Front end piece of a stepper motor; 200,000 a year. Datum: mounting face and shaft axis.

- Bracket: M5 screws on a 47.14 mm square, heads or nuts on either side; pilot 38.1 mm across, 1.6 mm high; seat 57 mm square.
- Stator: starts 11 mm behind the face, 56.4 mm square with cut-back corners, bore 35 mm. The rotor runs in it with a 0.06 mm gap and starts 1.7 mm inside.
- Winding ends: reach 6.3 mm forward of the stator, outside a radius of 19.1 mm, within an octagon 51.7 mm across flats.
- Bearing 22 x 7 mm: front 1.5 mm behind the face. Only its outer ring, 17.5 mm inside, may touch.
- Shaft: 6.35 mm, growing to 8 mm just behind the face.
- Four M3 screws at ±16.2, ±24.9 mm: heads 5.6 x 2.4 mm, seated 2.8 mm deep.
- Loads: 110 N across the bearing, 36 N forward, 1.2 N·m.

The tight demand is the rotor's 0.06 mm gap, so the bell centres in the stator bore itself. A 34.98 mm spigot, 1.2 mm high, and the 22.01 mm bearing pocket are turned in one chucking.

The bell is die cast in A380, which suits the volume. The mounting face, pilot and shaft hole are turned in a second chucking, and the M3 screws' holes are drilled. The die parts at the back of the 5 mm flange. Outside walls have 1.5° of draft, the core side 3°, and turned fits carry at least 0.3 mm of stock.

Behind the flange the corners are scalloped, leaving 4.56 mm round each mounting axis for an M5 head or nut. The room for the winding ends is 7 mm deep, 0.7 mm more than they need. The pocket ends in a shoulder that takes the forward push on the outer ring; a relief inside it clears the inner ring. The shaft hole is 11 mm.

The 6.8 mm screw pockets would just cut through the edge, so they are opened to it. At 2.8 mm deep they sink the heads by 0.4 mm.

The model, in CadQuery:

```python
"""Front bell. z = 0 is the face that seats on the stator, which lies toward +z; the mounting face is at z = -11."""

from math import radians, tan

import cadquery as cq

FRAME = 56.4
FRONT_LENGTH = 11
SCALLOP, SCALLOP_R, SHOULDER_R = 9.2, 4.6, 2.5  # room for an M5 cap screw's head, ISO 4762, or an M5 nut
FLANGE, FLANGE_R, MOUNT_PITCH, MOUNT_D = 5, 2, 47.14, 5.2
PILOT_D, PILOT_HEIGHT, SHAFT_HOLE_D, EDGE = 38.1, 1.6, 11, 0.3
SCREW_PITCH, POCKET_D, POCKET_DEPTH = (32.4, 49.8), 6.8, 2.8
CLEARANCE_D = 3.4
BORE_D = 35
POLES = 8
BEARING_D = 22
OUTER_RING_BORE = 17.5
BEARING_SEAT_D = BEARING_D + 0.01
FRONT_BEARING = 1.5
STOCK, DRAFT, CORE_DRAFT, CAST_R = 0.4, 1.5, 3, 0.8
ROOM = 26.5
FRONT_ROOM_DEPTH = 7
SPIGOT_D, SPIGOT_BORE, SPIGOT_HEIGHT, SPIGOT_RUNOUT = BORE_D - 0.02, 31.4, 1.2, 0.3
HUB_D = 26
HUB_DROP = 1.5
GROOVE_DEPTH = 6.5
FRONT_SEAT_DEPTH = FRONT_LENGTH - FRONT_BEARING
RELIEF_DEPTH = 11.2


def slope(angle):
    return tan(radians(angle))


SCREWS = [(x * SCREW_PITCH[0] / 2, y * SCREW_PITCH[1] / 2) for x, y in ((1, 1), (-1, 1), (-1, -1), (1, -1))]


def octagon(apothem, corner):
    return (
        cq.Sketch()
        .rect(2 * apothem, 2 * apothem)
        .rect(2 * apothem, 2 * apothem, angle=360 / POLES, mode="i")
        .vertices()
        .fillet(corner)
        .reset()
    )


def body_outline():
    """The square of the stack and bells, scalloped behind the mounting holes."""
    return (
        cq.Sketch()
        .rect(FRAME, FRAME)
        .rarray(FRAME, FRAME, 2, 2)
        .rect(2 * SCALLOP, 2 * SCALLOP, mode="s")
        .reset()
        .vertices("not (<X or >X or <Y or >Y)")
        .fillet(SCALLOP_R)
        .reset()
        .vertices("<X or >X or <Y or >Y")
        .fillet(SHOULDER_R)
        .reset()
    )


def drafted(sketch, start, end, angle):
    """The sketch, true to size at start and narrowing toward end."""
    return cq.Workplane("XY", origin=(0, 0, start)).placeSketch(sketch).extrude(end - start, taper=angle)


def turned(points, rounded=None):
    """An outline of (radius, z) revolved about z, with the selected corners rounded."""
    section = cq.Sketch().polygon([*points, points[0]])
    if rounded is not None:
        section = section.vertices(rounded).fillet(CAST_R).reset()
    return cq.Workplane("XZ").placeSketch(section).revolve(360, (0, 0, 0), (0, 1, 0))


def bell_hollow(room_depth, seat_depth):
    """What the die's core leaves in a bell: coil room, a groove behind the spigot, and the bearing pocket."""
    lean = slope(CORE_DRAFT)
    spigot, pocket = SPIGOT_D / 2 + STOCK, BEARING_SEAT_D / 2 - STOCK / 2
    room = (
        drafted(octagon(ROOM, 3), SPIGOT_HEIGHT, -room_depth, CORE_DRAFT)
        .cut(turned([(0, SPIGOT_HEIGHT), (spigot, SPIGOT_HEIGHT),
                     (spigot + (SPIGOT_HEIGHT + room_depth) * lean, -room_depth), (0, -room_depth)]))
        .faces("<Z")
        .edges()
        .fillet(CAST_R)
    )
    core = turned(
        [(0, SPIGOT_HEIGHT), (SPIGOT_BORE / 2, SPIGOT_HEIGHT),
         (SPIGOT_BORE / 2 - (SPIGOT_HEIGHT + GROOVE_DEPTH) * lean, -GROOVE_DEPTH),
         (HUB_D / 2 + (GROOVE_DEPTH - HUB_DROP) * lean, -GROOVE_DEPTH), (HUB_D / 2, -HUB_DROP),
         (pocket - 0.1, -HUB_DROP), (pocket - 0.1 - (seat_depth - STOCK - HUB_DROP) * lean, STOCK - seat_depth),
         (0, STOCK - seat_depth)],
        cq.selectors.BoxSelector((1, -seat_depth - 1, -1), (FRAME, -HUB_DROP - 1, 1)),
    )
    return room.union(core)


def bell_boss():
    """The metal above the seating face, of which the hollow leaves the spigot."""
    return turned([(0, 0), (ROOM - 1, 0), (ROOM - 1, SPIGOT_HEIGHT), (0, SPIGOT_HEIGHT)])


def bell_turning(seat_depth):
    """What one chucking takes off a bell: seating face, spigot and bearing seat."""
    spigot, seat, top = SPIGOT_D / 2, BEARING_SEAT_D / 2, SPIGOT_HEIGHT
    outside = turned([(spigot - EDGE, top), (spigot, top - EDGE), (spigot, -SPIGOT_RUNOUT), (spigot + 2, -SPIGOT_RUNOUT),
                      (spigot + 2, 0), (FRAME, 0), (FRAME, top)])
    inside = turned([(0, -HUB_DROP), (seat + EDGE, -HUB_DROP), (seat, -HUB_DROP - EDGE), (seat, -seat_depth), (0, -seat_depth)])
    return outside.union(inside)


def front_casting():
    """The front bell as it leaves the die, which parts at the back of the flange."""
    face, parting = -FRONT_LENGTH, FLANGE - FRONT_LENGTH
    skin, nose = face - STOCK, face - PILOT_HEIGHT
    relief, hole, mount = OUTER_RING_BORE / 2, SHAFT_HOLE_D / 2 - STOCK, MOUNT_D / 2
    square = cq.Sketch().rect(FRAME, FRAME).vertices().fillet(FLANGE_R).reset()
    bell = (
        drafted(square, parting, skin, DRAFT)
        .union(drafted(body_outline(), parting, STOCK, DRAFT))
        .union(bell_boss())
        .union(turned([(0, skin), (PILOT_D / 2 + STOCK, skin), (PILOT_D / 2 + STOCK - 0.1, nose), (0, nose)]))
        .cut(bell_hollow(FRONT_ROOM_DEPTH, FRONT_SEAT_DEPTH))
    )
    # Relief that clears the bearing's inner ring, and the shaft hole
    bell = bell.cut(turned(
        [(0, STOCK - FRONT_SEAT_DEPTH), (relief, STOCK - FRONT_SEAT_DEPTH), (relief - 0.2, -RELIEF_DEPTH),
         (hole, -RELIEF_DEPTH), (hole - 0.1, nose), (0, nose)],
        cq.selectors.NearestToPointSelector((relief, -RELIEF_DEPTH, 0)),
    ))
    # Cored mounting holes, each with a chamfered mouth
    mount_core = turned([(0, parting), (mount, parting), (mount + 0.15, face + 0.2), (mount + 0.35, face),
                         (mount + 0.4, skin), (0, skin)]).val()
    bell = bell.cut(
        cq.Workplane("XY").rarray(MOUNT_PITCH, MOUNT_PITCH, 2, 2).eachpoint(lambda loc: mount_core.moved(loc))
    )
    # Screw pockets, open to the top and bottom edges
    pockets = (
        cq.Workplane("XY", origin=(0, 0, skin))
        .rarray(SCREW_PITCH[0], SCREW_PITCH[1] + POCKET_D, 2, 2)
        .slot2D(2 * POCKET_D, POCKET_D, 90)
        .extrude(POCKET_DEPTH + STOCK, taper=CORE_DRAFT)
    )
    return (
        bell.cut(pockets)
        .edges()
        .filter(lambda e: e.BoundingBox().zlen > POCKET_DEPTH
                and e.Center().z < parting
                and abs(e.Center().y) > FRAME / 2 - 0.5
                and abs(e.Center().x) < SCREW_PITCH[0] / 2 + POCKET_D)
        .fillet(CAST_R)
    )


face, nose = -FRONT_LENGTH, -FRONT_LENGTH - PILOT_HEIGHT
pilot, hole = PILOT_D / 2, SHAFT_HOLE_D / 2
bell = front_casting().cut(bell_turning(FRONT_SEAT_DEPTH))
# Flange face and NEMA 23 pilot
bell = bell.cut(turned([(pilot - EDGE, nose), (pilot, nose + EDGE), (pilot, face), (FRAME, face), (FRAME, nose)]))
bell = bell.cut(turned([(0, nose), (hole + EDGE, nose), (hole, nose + EDGE), (hole, face), (0, face)]))
bell = (
    bell.copyWorkplane(cq.Workplane("XY", origin=(0, 0, SPIGOT_HEIGHT)))
    .pushPoints(SCREWS)
    .hole(CLEARANCE_D)
)

result = bell
```
